- Job: hold the top of a flush side door against its foam seal with no fastener showing, and give the door's tether an eye.
- Datum: the middle of the door's height, and the door's inside face.
- Door: flat 1.9 mm aluminium sheet, 294 x 142 mm.
- Frame: its land for the seal lies 3.5 mm behind the door's inside face, and its back 6.35 mm. Its head has its lower edge 61.5 mm above the middle. The opening is 275 mm wide.
- Seal: stuck to the door, down to 62.5 mm above the middle.
- Movement: the foot swings out first, then the door drops about 7 mm and comes away.
- Load: allow 100 N outward at the top.
- Tether: 2 mm cord, knotted.
- Rain stays outside the seal. 200 a year.

The door goes in from below and must be pulled inward as it rises, so the hook is a ramp. A leg at 25 degrees goes up behind the frame's head. It meets the head's inner edge exactly when the door is flush, and its tip then stands 5.4 mm above that edge. The 7 mm drop frees it.

The hook is one strip of 1.9 mm 5052, 200 mm long, so it holds the seal evenly and still fits the 275 mm opening. An 18 mm flat lies on the door below the seal and is spot-welded there, so nothing shows outside.

Square to the slope the 100 N become 110, and act 15 mm from the bend. On a section 200 mm long that gives 1,650 N mm / 120 mm3 = 14 MPa.

Below the flat, a tail bends inward by the same 25 degrees. This lifts the 3.4 mm tether hole off the door and leaves room for the knot. The two shallow bends need only laser and brake.

The part in build123d (millimetres):

```python
"""Door hook. Goes up behind the frame's head, and its slope draws the door's top on to the seal. The tether is knotted in its tail"""

import math
from build123d import *

THIN = 1.9
MEDIUM = 2.28
THICK = 3.04
HEAVY = 6.35
BEND_R = {THIN: 2, MEDIUM: 3, THICK: 4}
DOOR_SIZE = (295, 143)
DOOR_LAND = 10
DOOR_HEAD = DOOR_SIZE[1] / 2
HOOK_L, HOOK_ANGLE, HOOK_LEG, HOOK_FLAT, HOOK_TAIL, HOOK_EYE_AT = 200, 25, 21, 18, 16, 11
HOOK_KNEE = DOOR_HEAD - DOOR_LAND - HEAVY / math.tan(math.radians(HOOK_ANGLE))
TETHER_HOLE = 3.4


def bent_section(path, t):
    """The section of a bent strip. path is the mould line of one face, and the metal lies to its left."""
    line, r = [Vector(p) for p in path], BEND_R.get(t, t)
    ways = [(b - a).normalized() for a, b in zip(line, line[1:])]
    lefts = [Vector(-w.Y, w.X) for w in (ways[0], *ways, ways[-1])]
    other = [p + (m + n) * t / (1 + m.dot(n)) for p, m, n in zip(line, lefts, lefts[1:])]
    with BuildSketch() as section:
        Polygon(*line, *other[::-1], align=None)
        for k in range(1, len(line) - 1):
            turns_left = ways[k - 1].cross(ways[k]).Z > 0
            fillet(section.vertices().sort_by_distance(line[k])[0], r + t * turns_left)
            fillet(section.vertices().sort_by_distance(other[k])[0], r + t * (not turns_left))
    return section.sketch


HOOK_EYE = Pos(0, HOOK_KNEE - HOOK_FLAT, 0) * Rot(HOOK_ANGLE, 0, 0) * Pos(0, -HOOK_EYE_AT, 0)  # on a door

knee, heel = Vector(HOOK_KNEE, 0), Vector(HOOK_KNEE - HOOK_FLAT, 0)
path = [knee + Vector(HOOK_LEG, 0).rotate(Axis.Z, -HOOK_ANGLE), knee, heel, heel - Vector(HOOK_TAIL, 0).rotate(Axis.Z, HOOK_ANGLE)]
with BuildPart() as hook:
    extrude(Plane.YZ * bent_section(path, THIN), HOOK_L / 2, both=True)
    with Locations(HOOK_EYE):
        Hole(TETHER_HOLE / 2, THIN)

result = hook.part
```
